Infrared sensors in a robot vacuum look out through its bumper. This piece fills the opening in front of them. Heights count from the floor, radii from the robot's upright axis.

- It passes near infrared and hides what lies behind.
- The opening runs round the front from height 36 to 66 mm. The bumper's skin there has a radius of 161.2 at the bottom and 160.7 at the top.
- The opening's ends lie 10.1 mm ahead of the axis at the bottom and 8.6 at the top.
- Its long edges close in by 0.18 mm per mm of depth. At the nose the upper edge has a squared notch, 9 mm wide.
- Posts behind it, at 19 and 51° to each side of the nose, end 2.9 mm under the skin.
- It may meet a chair leg at 0.29 m/s with 3.6 kg behind it.
- No painting. 300,000 a year.

Dark polycarbonate can pass infrared while it looks black, and it survives the knock of 0.5 x 3.6 x 0.29² = 0.15 J better than acrylic. The colour is in the plastic, so nothing needs paint.

The band is 1.9 mm thick. Its face lies 0.8 mm under the bumper's skin, which keeps flat walls from scratching it. Its back stays 0.2 mm off the posts, as room for adhesive. The edges follow the opening's bevel with 0.1 mm of gap, and a key 8.8 mm wide centres the band in the notch.

It is moulded along the robot's length. Because the ends stop about 9 mm ahead of the axis, even they have some 3° of draft, and no slides are needed. A tab of 7 x 2 mm behind the key takes the gate, so its mark stays out of sight.

The part in FreeCAD (millimetres):

```python
"""Bumper window. A tab behind its key takes the gate, clear of the bumper's wall."""

import FreeCAD as App
import Part
from FreeCAD import Vector

FAR = 260
SKIRT_Z = 21.5
SHOULDER_Z = 77
BODY_LEAN = 1  # the side wall's radius falls by this from skirt to shoulder
BUMPER_R = 161.5
WINDOW_Z, WINDOW_END_X, WINDOW_DEPTH, WINDOW_BEVEL, WINDOW_KEY_W = (36, 66), -9, (0.8, 2.9), 0.18, 9
WINDOW_TAB = (7, 2, 4.7)  # width, height, depth under the bumper's skin


def outline(points, y=0):
    """A face through the corners (x, z), in the upright plane at y."""
    corners = [Vector(x, y, z) for x, z in points]
    return Part.Face(Part.makePolygon(corners + corners[:1]))


def block(x0, x1, y0, y1, z0, z1):
    return Part.makeBox(x1 - x0, y1 - y0, z1 - z0, Vector(x0, y0, z0))


def turned(profile):
    """The profile (r, z) revolved about the Z axis."""
    return outline(profile).revolve(Vector(0, 0, 0), Vector(0, 0, 1), 360)


def side_r(z, r):
    """Radius of the leaning side wall at height z."""
    return r - BODY_LEAN * (z - SKIRT_Z) / (SHOULDER_Z - SKIRT_Z)


def side_band(z0, z1, outer, inner, r):
    """A ring that follows the side wall, between two depths under its face."""
    return turned([(side_r(z0, r) - outer, z0), (side_r(z1, r) - outer, z1), (side_r(z1, r) - inner, z1), (side_r(z0, r) - inner, z0)])


def window_reach(gap):
    """All that lies ahead of the window's slanted ends."""
    profile = [(-FAR, 0), (WINDOW_END_X - 2.8 - gap, 0), (WINDOW_END_X + 2 - gap, 100), (-FAR, 100)]
    return outline(profile, -FAR).extrude(Vector(0, 2 * FAR, 0))


def window_top(gap):
    return WINDOW_Z[1] - gap - WINDOW_BEVEL * WINDOW_DEPTH[0]


def window_room(gap, face):
    """The window's bevelled seat, shrunk by gap, from the depth face under the bumper's skin to the window's back; a key at the top centres it."""
    (z0, z1), back = WINDOW_Z, WINDOW_DEPTH[1] - 2 * gap
    low, high = lambda depth: z0 + gap + WINDOW_BEVEL * depth, lambda depth: z1 - gap - WINDOW_BEVEL * depth
    corners = [(face, low(face)), (face, high(face)), (back, high(back)), (back, low(back))]
    band = turned([(bumper_skin(z) - depth, z) for depth, z in corners])
    key = side_band(z1 - 3, window_top(gap), WINDOW_DEPTH[0], back, BUMPER_R).common(
        block(-FAR, 0, gap - WINDOW_KEY_W / 2, WINDOW_KEY_W / 2 - gap, 0, 90))
    return band.common(window_reach(gap)).fuse(key).removeSplitter()


def bumper_skin(z):
    return side_r(z, BUMPER_R)


(width, height, depth), top, skin = WINDOW_TAB, window_top(0.1), -bumper_skin(WINDOW_Z[1])
tab = block(skin + 2, skin + depth, -width / 2, width / 2, top - height, top)
window = window_room(0.1, WINDOW_DEPTH[0]).fuse(tab).removeSplitter()

result = window
Part.show(result)
```
